Design the dry housing for a right-angle bevel drive in a submerged pond skimmer. Heights are from its seat on the motor plate.

- Motor plate: a recess 110 across and 2.5 deep, a 73 bore inside it that is free down to the motor, 7.5 below the seat, eight 5.5 holes at radius 60 (22.5°, then every 45°), a 4 mm dowel at radius 60, 270°, and a face seal at radius 66 to 70.
- Upright shaft's carrier: nose 77.9, flange 104 seated at height 115.5, four M5 screws at radius 45.
- Level shaft toward −x, at height 35.5. Its carrier has a nose 45.9 across and 20 long, and a flange 62 across seated 66 from the axis, with four M4 screws at radius 27.
- Inside: a bevel wheel 82 across on the level shaft, and a brake 71 across between heights 86 and 106.
- An M16 × 1.5 cable gland on +x at height 18.5.

Vanes outside begin at radius 75.3, up to height 37. Pumped water flows down past the housing. The shafts carry 5.6 and 11 N m. We build 50 a year.

Both bearing carriers need true bores at right angles, and at 50 a year a casting would still need all that machining. I turn the body from 6061, mill and bore the side, and anodise it.

The outside is 150, just inside the vanes. Above height 75.5 it tapers to the upper carrier's 104, which opens more room for the water coming down. The chamber is 104 wide and takes the bevel wheel, whose rim reaches 5.5 below the seat, into the motor plate's bore, and clears the motor by 2. Above 96.5 it narrows to the 78 mm neck for the upper carrier.

A flat at 66 seats the side carrier and leaves at least 14 mm of wall. Its M4 threads are 9.5 deep, about 12 with the drill point, so they stay blind. All the other screw threads are blind too, and of the threaded holes only the gland's goes through. A 2 mm lip centres the housing in the motor plate, and the dowel clocks it.

CAD program (build123d, mm):

```python
"""Gear head."""

import math
from collections import namedtuple
from build123d import *

PITCH = {3: 0.5, 4: 0.7, 5: 0.8, 6: 1.0, 10: 1.5}
DRILL_POINT = 0.18  # height of a 140 degree point over its diameter
LEAD_IN = 0.5
RING_LEAD_IN = 0.8
PIN_PRESS = 0.03
PLATE_T = 10
WHEEL_Z = 469
SPUR_MODULE = 2
PINION_TEETH = 13
SPUR_TEETH = 43
SPUR_CENTRES = SPUR_MODULE * (SPUR_TEETH - PINION_TEETH) / 2
SHAFT_Z = WHEEL_Z - SPUR_CENTRES
BRAKE_L = 19
CAN_D, CAN_LIP_Z = 150, 251
CAN_LIP_H = 23
CAN_H = 123.5
GLAND_D = 16
GLAND_PITCH = 1.5
GLAND_Z = 422
GLAND_X = 73.5
GLAND_SEAT_D = 24
GLAND_THREAD = 8
FLANGE_T = 6
HEAD_LIP_D = 110
HEAD_LIP_H = 2
CHAMBER_D, CHAMBER_TOP, HEAD_SHOULDER, HEAD_FLAT_X, HEAD_FOOT = 104, 500, 479, 66, 4
HEAD_SCREW_R, HEAD_SCREWS, HEAD_THREAD, CARRIER_THREAD, SPIGOT_PLAY = 60, 8, 10.5, 9.5, 0.06
HEAD_PIN_D = 4
HEAD_PIN_L = 10
HEAD_PIN_ANGLE = 270
CAN_Z = CAN_LIP_Z + CAN_LIP_H
CAN_TOP = CAN_Z + CAN_H
HEAD_Z = CAN_TOP + FLANGE_T
BEVEL_PINION = dict(teeth=20, mate=40, front=27.3, back=50, hub=32)
Carrier = namedtuple("Carrier", "d flange_d flange_at screw screw_r")
SIDE, TOP = Carrier(46, 62, 0, 4, 27), Carrier(78, 104, -10, 5, 45)  # the brake goes in with the top one
BEARING_AT = -15
SPACER_L = 6
GEAR_BACK = SPACER_L - BEARING_AT
BRAKE_Z = SHAFT_Z + BEVEL_PINION["back"]
TOP_CARRIER_Z = BRAKE_Z + BRAKE_L + GEAR_BACK
HEAD_TOP = TOP_CARRIER_Z + TOP.flange_at
BASE = (Align.CENTER, Align.CENTER, Align.MIN)
HANGING = (Align.CENTER, Align.CENTER, Align.MAX)
DOWN = (0, 0, -1)
OUTWARD = (-1, 0, 0)


def polar(r, angle, z=0.0):
    return Vector(r * math.cos(math.radians(angle)), r * math.sin(math.radians(angle)), z)


def evenly(count, start=0.0):
    return [start + k * 360 / count for k in range(count)]


def facing(point, way):
    """A place at the point, with its z along the way."""
    return Location(Plane(origin=point, z_dir=way))


def radial(r, angle, z, sign=1):
    """A place on a cylinder, with its z pointing out of it, or into it."""
    return facing(polar(r, angle, z), polar(sign, angle))


def on_cross_axis(x, z):
    """A place on the level shaft's axis: its z points outward, toward -x, and its x down."""
    return Location(Plane(origin=(-x, 0, z), x_dir=DOWN, z_dir=OUTWARD))


def chamfered(points):
    """An outline whose corners with a third number are cut back by that much."""
    out = []
    for before, (r, z, *size), after in zip([points[-1], *points], points, [*points[1:], points[0]]):
        for other in (before, after) if size else ():
            length = math.dist((r, z), other[:2])
            out.append((r + (other[0] - r) * size[0] / length, z + (other[1] - z) * size[0] / length))
        out += [] if size else [(r, z)]
    return out


def profile(points):
    """The half section of a round piece, from (radius, height) corners."""
    with BuildSketch(Plane.XZ) as sketch:
        with BuildLine():
            Polyline(*chamfered(points), close=True)
        make_face()
    return sketch.sketch


def drilled_depth(d, depth):
    """How deep the tap drill goes for a thread of that depth."""
    return depth + 3 * PITCH[d]


def drilled_hole(d, depth):
    """The room of a blind hole with a 118 degree point, down from z = 0."""
    with BuildPart() as hole:
        revolve(profile([(0, 1), (d / 2, 1), (d / 2, -depth), (0, -depth - 0.3 * d)]))
    return hole.part


def dowel_depth(length):
    """How deep the drill goes for a dowel that stands half out."""
    return length / 2 + 1


def dowel_seat(d, length):
    """The room of a reamed hole for a pressed dowel, down from z = 0."""
    return drilled_hole(d - PIN_PRESS, dowel_depth(length))


def blind_thread(d, depth):
    """The room of a blind tapped hole, down from z = 0."""
    core, deep = d - PITCH[d], drilled_depth(d, depth)
    with BuildPart() as hole:
        revolve(profile([(0, 1), (d / 2, 1), (d / 2, -depth), (core / 2, -depth), (core / 2, -deep), (0, -deep - DRILL_POINT * core)]))
    return hole.part


def carrier_holes(carrier):
    return [Pos(polar(carrier.screw_r, angle, carrier.flange_at)) for angle in evenly(4, 45)]


HEAD_SCREW_ANGLES = evenly(HEAD_SCREWS, 180 / HEAD_SCREWS)
HEAD_PIN = polar(HEAD_SCREW_R, HEAD_PIN_ANGLE)
HEAD_H, HEAD_LIP_R = HEAD_TOP - HEAD_Z, (HEAD_LIP_D - SPIGOT_PLAY) / 2
HEAD_OUTSIDE = [(HEAD_LIP_R, -HEAD_LIP_H, LEAD_IN), (HEAD_LIP_R, 0), (CAN_D / 2, 0, LEAD_IN), (CAN_D / 2, HEAD_SHOULDER - HEAD_Z), (TOP.flange_d / 2, HEAD_H)]
HEAD_NECK = [(TOP.d / 2 + RING_LEAD_IN, HEAD_H), (TOP.d / 2, HEAD_H - 2), (TOP.d / 2, CHAMBER_TOP - HEAD_Z)]
HEAD_CHAMBER = [(CHAMBER_D / 2, CHAMBER_TOP - HEAD_Z), (CHAMBER_D / 2, -HEAD_LIP_H, LEAD_IN)]
TOP_CARRIER, SIDE_CARRIER, IN_HEAD = Pos(0, 0, TOP_CARRIER_Z), on_cross_axis(HEAD_FLAT_X, SHAFT_Z), Pos(0, 0, -HEAD_Z)
GLAND = radial(GLAND_X, 0, GLAND_Z)

with BuildPart() as head:
    revolve(profile(HEAD_OUTSIDE + HEAD_NECK + HEAD_CHAMBER))
    with Locations((-HEAD_FLAT_X, 0, HEAD_FOOT)):
        Box(CAN_D, CAN_D, HEAD_H, align=(Align.MAX, Align.CENTER, Align.MIN), mode=Mode.SUBTRACT)
    with Locations(IN_HEAD * SIDE_CARRIER):
        Cylinder(SIDE.d / 2, HEAD_FLAT_X / 2, align=HANGING, mode=Mode.SUBTRACT)
        Cone(SIDE.d / 2, SIDE.d / 2 + RING_LEAD_IN, RING_LEAD_IN / math.tan(math.radians(30)), align=HANGING, mode=Mode.SUBTRACT)
    with Locations(IN_HEAD * GLAND):
        Cylinder(GLAND_SEAT_D / 2, PLATE_T, align=BASE, mode=Mode.SUBTRACT)
        Cylinder(GLAND_D / 2, GLAND_THREAD + 2 * GLAND_PITCH, align=HANGING, mode=Mode.SUBTRACT)
        Cylinder((GLAND_D - GLAND_PITCH) / 2, GLAND_X / 2, align=HANGING, mode=Mode.SUBTRACT)
    for place, carrier in ((TOP_CARRIER, TOP), (SIDE_CARRIER, SIDE)):
        with Locations(*[IN_HEAD * place * hole for hole in carrier_holes(carrier)]):
            add(blind_thread(carrier.screw, CARRIER_THREAD), mode=Mode.SUBTRACT)
    with Locations(*[facing(polar(HEAD_SCREW_R, angle), DOWN) for angle in HEAD_SCREW_ANGLES]):
        add(blind_thread(5, HEAD_THREAD), mode=Mode.SUBTRACT)
    with Locations(facing(HEAD_PIN, DOWN)):
        add(dowel_seat(HEAD_PIN_D, HEAD_PIN_L), mode=Mode.SUBTRACT)

result = head.part
```
